- Film frames with sawn wafers are drawn from a cassette onto a wafer table. Two rollers at the table's edge carry each frame across, so that its taped underside does not scrape.
- Datum: the table's top face. The roller's axis is 4 mm below it and 7.5 mm outside the table's edge.
- The roller turns on a fixed, ground steel axle, 4 mm thick.
- It sits in a fork 93 mm wide inside. The fork's web is 4.5 mm from the axis.
- The roller must not stand above the table's face.
- Load: a frame with wafer weighs 0.22 kg, about 1 N on each roller. It moves at 120 mm/s.
- Clean surroundings at 20 to 25 °C. No grease, as wafers pass directly above.
- 240 a year.

No grease is allowed, so the roller itself has to be the bearing. Acetal runs dry on a ground steel axle, and here it has little to do: about 1 N, with the bore sliding at roughly half the frame's speed, 60 mm/s.

The axis is 4 mm below the table, which makes the roller 8 mm thick, and 0.2 mm more for the play in its bore. A 10 mm roller would stand 0.9 mm proud and catch the frame, and it would also rub on the fork's web. At 8.2 mm it clears the web by 0.4 mm.

The bore is 4.2 mm, so the roller turns freely, but it hangs 0.1 mm low. With an 8 mm outside its top would be 0.1 mm below the table's face, and the table's edge would take the frame and scrape the tape. At 8.2 mm the top is level with the face. The outside may be up to 0.1 mm under size but not over, and the bore up to 0.1 mm over size but not under, as a tighter one lifts the roller. At worst the two leave the roller 0.1 mm low again, so the fork is set when it is fitted: its screws have 0.2 mm of play in their holes, and it is raised until the roller just touches a straightedge laid on the table. The wall is 2 mm. The length of 92 mm leaves 1 mm of end play in the fork.

It is made from 10 mm rod, faced to length. The bore is 22 times as long as it is wide, so it is drilled from both ends. The outside is turned last, on a pin through the bore, as stock acetal rod comes over size and a long bore wanders: either could lift the roller above the table.

The part in OpenSCAD (millimetres):

```openscad
// Entry roller, drawn about its own middle with its axis along z.
// In place the axis lies level along the table's edge, 4 mm below the table's top face.

$fn = 96;

eps = 0.01;

ROLLER_L = 92;
ROLLER_D = 8.2;  // tolerance 0 to -0.1; twice the axis's depth, and the bore's play, by half of which the roller hangs low
AXLE_D = 4;

difference() {
    cylinder(d = ROLLER_D, h = ROLLER_L, center = true);
    cylinder(d = AXLE_D + 0.2, h = ROLLER_L + 2 * eps, center = true);  // tolerance 0 to +0.1
}
```
